An aluminium end shield runs near 100 °C, and its rear bearing needs a seat that stays true. This piece sits between the two; 2,000 a year are needed.

Depths count from the shield's inner face:
- shield seat 88 mm, 27 deep, ending on a shoulder with a 44 mm hole;
- ball bearing 80 outside, 18 wide, from 4 to 22, which must slide along as the shaft grows;
- behind it a wave spring, 79 outside and 69 inside, 3 mm high when fitted, pressing with 170 N;
- about 1,100 N across from the bearing;
- bearing and spring go in from the inner face.

Steel grows like the bearing, so the bearing's fit loosens less in the heat than it would in bare aluminium. The liner is turned from C45 tube, 27 mm long with about 4 mm of wall.

Its outside is 88.09 mm. An 80 °C rise opens the aluminium seat by 88 × 11.5e-6 × 80 = 0.08 mm more than the steel, which leaves little grip. So the liner has a lip at the end that goes in first, 2 mm thick and open to 66 mm. The wave spring bears on that lip and keeps the liner on its shoulder whatever the fit does.

The bore is 80.02 JS6, a sliding fit for the bearing. Pressing in would close a finished bore, so it is ground afterwards, in the shield. Heat undoes part of the squeeze: liner and shield share it about equally, so when the seat opens by 0.08 mm, the bore springs open by about 0.04 mm and the bearing's play grows from 0.02 to about 0.06 mm. A bore in bare aluminium would open by 80 × 11.5e-6 × 80 = 0.07 mm. A 1.5 mm taper on the outside leads the liner into its seat, and a chamfer at the mouth leads the bearing in.

The model, in CadQuery:

```python
"""Rear bearing liner."""

import cadquery as cq

FLANGE_T = 20
REAR_BEARING, REAR_BEARING_AT = (40, 80, 18), 282
REAR_SLEEVE_D, REAR_LIP_D, REAR_LIP = 88, 66, 2
SLEEVE_PRESS, REAR_FLOAT = 0.09, 0.02  # each liner's bore is sized last: it is ground after pressing in, with the shield held by its spigot
SPRING_ROOM = 3
HOUSING_L = 258
REAR_AT = FLANGE_T + HOUSING_L


def half_section(points):
    """A section to revolve about z, from (diameter, z)."""
    return cq.Workplane("XZ").polyline([(d / 2, z) for d, z in points]).close()


REAR_SLEEVE_L = REAR_BEARING_AT + REAR_BEARING[2] + SPRING_ROOM + REAR_LIP - REAR_AT


def sleeve_outside(d, length):
    """A liner's outside, from its open end to the end that goes in first."""
    return [(d + SLEEVE_PRESS - 0.6, 0), (d + SLEEVE_PRESS, 0.3), (d + SLEEVE_PRESS, length - 1.5), (d - 1, length)]


def sleeve_inside(bore, length, lip_d, lip):
    return [(bore + 1.2, 0), (bore, 1), (bore, length - lip), (lip_d, length - lip), (lip_d, length)]


REAR_SLEEVE_BORE = REAR_BEARING[1] + REAR_FLOAT
REAR_SLEEVE_INSIDE = sleeve_inside(REAR_SLEEVE_BORE, REAR_SLEEVE_L, REAR_LIP_D, REAR_LIP)

liner = half_section(sleeve_outside(REAR_SLEEVE_D, REAR_SLEEVE_L) + REAR_SLEEVE_INSIDE[::-1]).revolve(
    360, (0, 0, 0), (0, 1, 0)
)

result = liner
```
